Some 1.55 million of these sheets a year build the cores of a six-pole servo rotor, each core 22 mm long, in which the flux is steady. All sizes are from the shaft's axis: the sheet presses onto a straight-knurled seat, 13.06 mm across its ground crests, with a flute 3 mm wide whose floor is at radius 5.7 mm, and carries six flat-bottomed magnets, 11 mm wide, with their undersides at radius 12 mm and their crowns at 14.5 mm, under a band of 29 mm bore. Peak torque is 6.4 N m over 132 sheets, top speed is 8,000 rpm, and the sheets of a core must hold together before it is pressed on.

Steady flux causes little iron loss, so plain M400-50A sheet, 0.5 mm thick, serves. 44 sheets make a 22 mm core, with fewer strokes than thinner sheet would take. A progressive die stamps and stacks them.

The bore is 13 mm, held to ±0.025 mm, so every sheet grips the 13.06 mm seat. A tab 2.9 mm wide reaches in to radius 5.9 mm. It runs in the flute with 0.1 mm of side play and 0.2 mm above the floor, and sets the core's angle.

Outside, six flats at radius 12 mm seat the magnets. Their pockets are 11.1 mm wide, and the 27.8 mm outline leaves shoulders about 0.7 mm high that place each magnet sideways and stay below its crown.

Two dimples, 4 × 1 mm and 0.4 mm high, press into the next sheet and hold the core together. They lie at radius 9.6 mm, between bore and pockets.

The part in build123d (millimetres):

```python
"""Rotor lamination."""

from build123d import *

BREAK = 0.3
INTERLOCK_GRIP = 0.02
POLES = 6
CORE_SHEET_T = 0.5
CORE_D, CORE_BORE, CORE_FLAT = 27.8, 13, 12
CORE_INTERLOCKS = ([(0, side * 9.6) for side in (-1, 1)], (4, 1), 0.4)
TAB_W = 2.9
TAB_TO = 5.9
MAGNET_W = 11
MAGNET_PLAY = 0.1
ON_BASE = (Align.CENTER, Align.CENTER, Align.MIN)


def interlock(long, wide, high):
    """The trapezoid by which an interlock is pushed up, along X."""
    with BuildPart() as rise:
        with BuildSketch(Plane.XZ):
            Trapezoid(long, high, 45, align=(Align.CENTER, Align.MIN))
        extrude(amount=wide / 2, both=True)
    return rise.part


def lamination(outline, thickness, locks, last):
    """A sheet with interlocks, each pressed between the sheared flanks of the next; the last of a stack is pierced there instead."""
    places, (long, wide), high = locks
    with BuildPart() as sheet:
        extrude(outline, amount=thickness)
        with Locations(*places):
            if last:
                Box(long, wide - INTERLOCK_GRIP, thickness, align=ON_BASE, mode=Mode.SUBTRACT)
            else:
                add(Pos(0, 0, thickness) * interlock(long, wide, high))
                add(interlock(long, wide - INTERLOCK_GRIP, high), mode=Mode.SUBTRACT)
    return sheet.part


def rotor_outline():
    with BuildSketch() as core:
        Circle(CORE_D / 2)
        with PolarLocations(CORE_FLAT, POLES):  # pockets that locate the magnets
            Rectangle(CORE_D, MAGNET_W + MAGNET_PLAY, align=(Align.MIN, Align.CENTER), mode=Mode.SUBTRACT)
    return core.sketch


def rotor_bore():
    with BuildSketch() as bore:
        Circle(CORE_BORE / 2)
        with Locations((TAB_TO, 0)):
            Rectangle(TAB_W, TAB_W, align=(Align.MIN, Align.CENTER), mode=Mode.SUBTRACT)
        fillet(bore.vertices().group_by(Axis.X)[-2], BREAK)
    return bore.sketch


last = False

with BuildPart() as sheet:
    add(lamination(rotor_outline(), CORE_SHEET_T, CORE_INTERLOCKS, last))
    extrude(rotor_bore(), amount=CORE_SHEET_T, mode=Mode.SUBTRACT)

result = sheet.part
```
